A small servo rotor needs an end plate at each end of its magnet core, the same piece at both. The plates keep the magnets from creeping along the shaft and offer metal that can be removed to balance the rotor.

Datum: the shaft axis.

- Shaft seat: 24.03 mm, ground. The front plate fills a 2 mm space between the core and a 30 mm shoulder.
- Core: 35 mm across. Five pegs, 1.6 mm across and 0.25 mm high, stand out of its front face on a 15.2 mm radius, 72° apart. Both plates are glued to the core's ends.
- Magnets: ten arcs on the core, out to 41.5 mm diameter. The plates must not draw off their flux.
- Stator bore: 43 mm.
- Up to 6000 r/min, 8.4 N m peak, about 115 °C.
- 60,000 a year.

Steel would short the magnets' flux from pole to pole across their ends, so the plate is brass C260, which is also easy to drill for balancing and denser than aluminium.

At 40 mm across it covers most of the magnets' 3.2 mm thickness yet stays 0.75 mm inside their outer surface. The rim beyond the shaft's shoulder is free for balancing cuts, at the radius where they count most.

The bore is 24 mm, a 0.03 mm press on the seat. Bore and outline are stamped in one stroke to run true, and the bore is then shaved to its fit, H7/r6. Brass grows more than steel: from 20 to 115 °C the bore gains 24 × 95 × 8.5 × 10⁻⁶ = 0.019 mm on the seat, which leaves 0.011 mm of the press. A pair at the loose limit starts with only 0.007 mm and comes free when hot, so the rear plate, which has no shoulder behind it, relies on the glue to the core as well. Five 2 mm holes clear the core's pegs, so the front plate lies flat on the first sheet. The rear plate doesn't need them, but one piece serves both ends.

The model, in CadQuery:

```python
"""Balance plate."""

import cadquery as cq

CORE_SEAT_D = 24
LOCKS = 5
LOCK_R = 15.2
LOCK_HOLE = 2
BALANCE_D, BALANCE_T = 40, 2

result = (
    cq.Workplane("XY")
    .circle(BALANCE_D / 2)
    .circle(CORE_SEAT_D / 2)
    .polarArray(LOCK_R, 0, 360, LOCKS)
    .circle(LOCK_HOLE / 2)  # for the first sheet's pegs
    .extrude(BALANCE_T)
)
```
